- Rotor shaft of a 3000 rpm servo motor. 5,000 a year.
- Datum: axis; z = 0 at the mounting face, positive to the tip.
- Shaft end: 24 j6, z = 0 to 50; key 8 × 7 × 32, flush with the tip; M8 end thread, 19 deep.
- Front bearing: bore 25, z = −26.5 to −9.5, inner ring 36.6 outside; 1.2 mm circlip in front. An optional seal's lip runs on 25 mm, ahead of the circlip.
- Magnets: inner radius 22, z = −39 to −191.4, bonded on; they need a steel path behind them.
- Balance rings: bore 34, 4 wide, against both ends of the magnets' seat, 0.08 mm tight.
- Rear bearing: bore 20, z = −217 to −203, inner ring 28.6 outside.
- Encoder: 1:3 taper socket, 9.25 mm at z = −220, M4 thread behind.
- Loads: 34.4 Nm; 930 N radial at z = 25.

The magnets want 44 mm of steel under them, so I turn that core and the journals from one bar of C45. A separate core would add a joint that has to carry the peak torque.

Strength isn't critical. Under the front bearing the bending is 930 × 43 = 40 Nm, or 26 MPa on 25 mm. In the key's hub side, 34.4 Nm gives about 30 MPa.

From the core the diameters step down outward, so rings and bearings slide on, each from its own end. A 32 mm collar backs the front bearing and a 26 mm shoulder the rear one, both below the inner rings' outside. The circlip groove is 23.9 mm in diameter.

The keyway is 42 mm long, 4 deep and open at the tip. At 7.965 mm wide it grips the key. Six seats are ground between centres, which keeps magnets, bearings and shaft end running true together.

The part in CadQuery (millimetres):

```python
"""Shaft. z = 0 is the shoulder in the plane of the mounting face."""

from math import radians, tan
import cadquery as cq

SEAL_W, SEAL_SUNK = 7, 0.5  # the optional 25 x 62 x 7 shaft seal goes down the bearing's bore to the retaining ring, behind the mounting face
SHAFT_D, SHAFT_L, END_THREAD, CENTRE_D = 24, 50, 19, 10.4
KEY_W = 8
KEY_H = 7
KEYWAY_L = 42
KEYWAY_DEPTH = 4
KEYWAY_W = KEY_W - 0.035  # the middle of P9, tight on a key of h9
FRONT_BEARING, REAR_BEARING = (25, 62, 17, 36.6, 11.5), (20, 47, 14, 28.6, 7.9)
SEAT_FIT = 0.01
SHAFT_CLIP = (23.9, 1.2, 1.3)  # DIN 471 for 25: groove diameter, ring, groove width
BORE_CLIP = (65.2, 2, 66.8)  # bevelled ring for 62: its outside as fitted, its thickness, the groove's diameter
CLIP_X = -SEAL_SUNK - SEAL_W - BORE_CLIP[1]
FRONT_BEARING_X, REAR_BEARING_X = CLIP_X - FRONT_BEARING[2], -217  # their rear faces
COLLAR_D, CORE_D = 32, 44  # the magnets' core is part of the shaft
ROWS = 6
ROW_L = 25.4
BALANCE_T = 4
BALANCE_BORE = 34
BALANCE_FIT = 0.08
STACK_X = -39  # front face of stator and rotor stacks
SHAFT_END, SHOULDER_D, TAIL_D = -220, 26, 18
TAPER_D, TAPER_L = 9.25, 10.5  # the encoder's 1:3 taper
CORE_END = STACK_X - ROWS * ROW_L
REAR_SHOULDER = REAR_BEARING_X + REAR_BEARING[2]
PITCH = {3: 0.5, 4: 0.7, 8: 1.25}
TAIL_TAP = 10


def turned(profile):
    """A solid of revolution about z from corners (radius, z)."""
    return cq.Workplane("XZ").polyline(profile).close().revolve(360, (0, 0), (0, 1))


def drill_depth(size, depth):
    return depth + 2 * PITCH[size]


def tapped(size, depth):
    """A blind tapped hole from z = 0 down: chamfer, thread, core hole and the drill's point."""
    r, core, end = size / 2, (size - PITCH[size]) / 2, drill_depth(size, depth)
    return turned([(0, 0), (r + 0.3, 0), (r, -0.3), (r, -depth), (core, -depth), (core, -end), (0, -end - core * tan(radians(20)))])


def shaft_corners(stock=0.0):
    """From the tip to the encoder end, with stock on the six ground seats: (radius, z)."""
    tip, front, rear = SHAFT_D / 2 + stock, (FRONT_BEARING[0] + SEAT_FIT) / 2 + stock, (REAR_BEARING[0] + SEAT_FIT) / 2 + stock
    ring, core, seat = (BALANCE_BORE + BALANCE_FIT) / 2 + stock, CORE_D / 2 + stock, BALANCE_T + 0.5
    collar, shoulder, tail = COLLAR_D / 2, SHOULDER_D / 2, TAIL_D / 2
    return [(tip - 1, SHAFT_L), (tip, SHAFT_L - 1), (tip, 0), (front, -0.8), (front, FRONT_BEARING_X),
            (collar - 0.5, FRONT_BEARING_X), (collar, FRONT_BEARING_X - 0.5), (collar, STACK_X + seat + 3), (ring, STACK_X + seat), (ring, STACK_X),
            (core - 0.4, STACK_X), (core, STACK_X - 0.4), (core, CORE_END + 0.4), (core - 0.4, CORE_END),
            (ring, CORE_END), (ring, CORE_END - seat), (collar, CORE_END - seat - 3), (shoulder, CORE_END - seat - 5), (shoulder, REAR_SHOULDER + 0.4), (shoulder - 0.4, REAR_SHOULDER),
            (rear, REAR_SHOULDER), (rear, REAR_BEARING_X), (tail, REAR_BEARING_X - 2), (tail, SHAFT_END + 0.4), (tail - 0.4, SHAFT_END)]


small = TAPER_D / 2 - TAPER_L / 6
centre_depth = (CENTRE_D / 2 - 4) / tan(radians(30))

clip_groove = (
    cq.Workplane("XY", origin=(0, 0, CLIP_X))
    .circle(COLLAR_D / 2)
    .circle(SHAFT_CLIP[0] / 2)
    .extrude(SHAFT_CLIP[2])
)
centre = turned([(0, 0), (CENTRE_D / 2, 0), (4, -centre_depth), (0, -centre_depth)])
keyway = (
    cq.Workplane("XZ", origin=(0, SHAFT_D / 2 - KEYWAY_DEPTH, SHAFT_L))
    .slot2D(2 * KEYWAY_L, KEYWAY_W, 90)
    .extrude(-KEY_H)
)
# taper socket and draw-in thread for the encoder
socket = turned([(0, 0), (TAPER_D / 2, 0), (small, TAPER_L), (small, TAPER_L + 1), (0, TAPER_L + 1 + small * tan(radians(20)))])
draw_in = tapped(4, TAIL_TAP).rotate((0, 0, 0), (1, 0, 0), 180)

result = (
    turned([(0, SHAFT_L), *shaft_corners(), (0, SHAFT_END)])
    .cut(clip_groove)
    .cut(tapped(8, END_THREAD).translate((0, 0, SHAFT_L)))
    .cut(centre.translate((0, 0, SHAFT_L)))
    .cut(keyway)
    .cut(socket.translate((0, 0, SHAFT_END)))
    .cut(draw_in.translate((0, 0, SHAFT_END + TAPER_L + 1)))
)
```
